- Purpose: upper half of a slip clutch that lets a robot leg turn when someone twists it. A worm wheel turns on this piece and is squeezed against it.
- Datum: the worm wheel's upper friction face, on the shaft axis; up is positive.
- Worm wheel: bronze, bore 24 mm, 14 mm long below the datum. Its friction face lies in a recess 36.4 mm across and 4 mm deep.
- Below the wheel, at −14 mm, a sliding pressure plate that rises as the faces wear.
- Shaft: 15 mm, with a 5 mm key that ends at −2 mm. Above +1.5 mm it is threaded M12 × 1 for a setting nut 22 mm across.
- The nut needs 1.5 mm of travel for wear.
- Loads: 6.3 kN squeeze; 22 N m slip torque, half through this piece.
- Greased faces. Make two per year.

Bronze has to slide on this piece under 6.3 kN, so it is 42CrMo4, with sleeve, friction face and bore turned in one chucking to run true.

The flange is 36 mm across, which fits the wheel's recess, and 3 mm thick. That puts the nut 1.5 mm above the end of its thread, the travel asked for. Bending at the sleeve comes to 6 × (6,300 × 3.2 / 75.4) / 3² = 178 MPa, which tempered steel bears.

The sleeve is 23.96 mm, a running fit in the 24 mm wheel. It ends at −12.5 mm, 1.5 mm above the pressure plate, so the squeeze stays on the friction faces as they wear.

A broached keyway passes 11 N m to the shaft. Over about 8 mm of straight key that is 1,467 / (8 × 2) = 92 MPa.

CAD program (CadQuery, mm):

```python
"""Clutch hub. The worm wheel turns on its sleeve, and is squeezed between its flange, at z = 0, and the pressure plate (the collar), which a disc spring pushes up.
The nut is turned down, 0.4 to 0.7 of a turn from snug, until it slips at 22 N m, so a swinging leg cannot break the self-locking worm"""

import cadquery as cq

SLIP = 0.04
LEAD_IN = 0.5
SHAFT_D = 15
KEY_W = 5
KEYWAY_TO = 9.8
COLLAR_Z = 25.5
COLLAR_T = 6.5
CLUTCH_SLEEVE_D, CLUTCH_D, CLUTCH_Z, CLUTCH_FLANGE_T, CLUTCH_TAKE_UP = 24, 36, 46, 3, 1.5


def keyway(width, to, z0, z1):
    return cq.Workplane("XY", origin=(0, 0, z0)).box(to, width, z1 - z0, centered=(False, True, False))


sleeve, end = CLUTCH_SLEEVE_D - SLIP, COLLAR_Z + COLLAR_T + CLUTCH_TAKE_UP - CLUTCH_Z
hub = (
    cq.Workplane("XY")
    .circle(CLUTCH_D / 2)
    .extrude(CLUTCH_FLANGE_T)
    .faces(">Z")
    .edges()
    .chamfer(LEAD_IN)
    .union(cq.Workplane("XY").circle(sleeve / 2).extrude(end))
    .faces(">Z")
    .workplane(origin=(0, 0, 0))
    .hole(SHAFT_D)
    .faces("<Z")
    .edges()
    .chamfer(LEAD_IN)
    .cut(keyway(KEY_W, KEYWAY_TO, end, CLUTCH_FLANGE_T))
)

result = hub
```
